Heights count from the floor, widths from the valve's centre line.

- Two of these plates, one on each side of the valve's middle plane, let it be set down without hitting its drain cover. They don't keep it upright: over both plates the stand is only 36 mm deep, and the valve alone tips at about 3°. It stays slung or propped until it is bolted between its pipe flanges.
- Each is held by the valve's M16 body bolts at ±132 mm, 62 mm up, against round bosses 30 mm across, 15 mm from the middle plane.
- The body between the bolts is 224 mm wide and crosses the plate's plane. Its underside is 40 mm up.
- The drain cover is 224 mm wide and 8 mm thick, its underside 30.4 mm up. It must come out sideways through the plate after dropping 5 mm.
- Flat sole strips join the two plates at floor level.
- Load: a 50 kg valve on two plates. Wet floors, slurry splashes.
- Quantity: 1,200 a year.

Each plate carries only about 250 N, so the shape follows the access. It is a U of 3 mm mild steel: a 14 mm bar along the floor, and two arms that end in ears of 17 mm radius round the bolt holes. At 3 mm the ears can spring onto the bosses if welding has moved them.

The window above the bar is 248 mm wide and reaches from 14 to 47 mm. The dropped drain cover occupies 25.4 to 33.4 mm, so it slides out with 10 mm to spare at each end. Higher up, the arms stand 230 mm apart and clear the body by at least 3 mm a side.

The window's lower corners have a 20 mm radius, which stiffens the joint between bar and arms. The 17 mm holes give the M16 bolts 1 mm of play.

Laser cutting makes the whole outline in one pass. The plate is painted after it is welded to the soles.

The model, in CadQuery:

```python
"""Foot plate."""

import cadquery as cq

BORE_Z = 200
BOLT_X, BOLT_Y, BOLT_HOLE = 132, 138, 17
FOOT_T, FOOT_EAR_R, FOOT_BAR, WINDOW_W, WINDOW_H, WINDOW_R = 3, 17, 14, 248, 33, 20

bolt = BORE_Z - BOLT_Y
outer, inner = BOLT_X + FOOT_EAR_R, BOLT_X - FOOT_EAR_R
window_top = FOOT_BAR + WINDOW_H

foot = (
    cq.Workplane("XY")
    .moveTo(-outer, 0)
    .lineTo(outer, 0)
    .lineTo(outer, bolt)
    .threePointArc((BOLT_X, bolt + FOOT_EAR_R), (inner, bolt))
    .lineTo(inner, window_top)
    .lineTo(WINDOW_W / 2, window_top)
    .lineTo(WINDOW_W / 2, FOOT_BAR)
    .lineTo(-WINDOW_W / 2, FOOT_BAR)
    .lineTo(-WINDOW_W / 2, window_top)
    .lineTo(-inner, window_top)
    .lineTo(-inner, bolt)
    .threePointArc((-BOLT_X, bolt + FOOT_EAR_R), (-outer, bolt))
    .close()
    .pushPoints([(-BOLT_X, bolt), (BOLT_X, bolt)])
    .circle(BOLT_HOLE / 2)
    .extrude(FOOT_T)
)

foot = foot.edges("|Z").edges("<Y").fillet(2)
foot = (
    foot.edges("|Z")
    .edges(cq.selectors.BoxSelector((-outer, FOOT_BAR - 1, -1), (outer, FOOT_BAR + 1, FOOT_T + 1)))
    .fillet(WINDOW_R)
)
foot = (
    foot.edges("|Z")
    .edges(cq.selectors.BoxSelector((-outer, window_top - 1, -1), (outer, window_top + 1, FOOT_T + 1)))
    .fillet(4)
)

result = foot
```
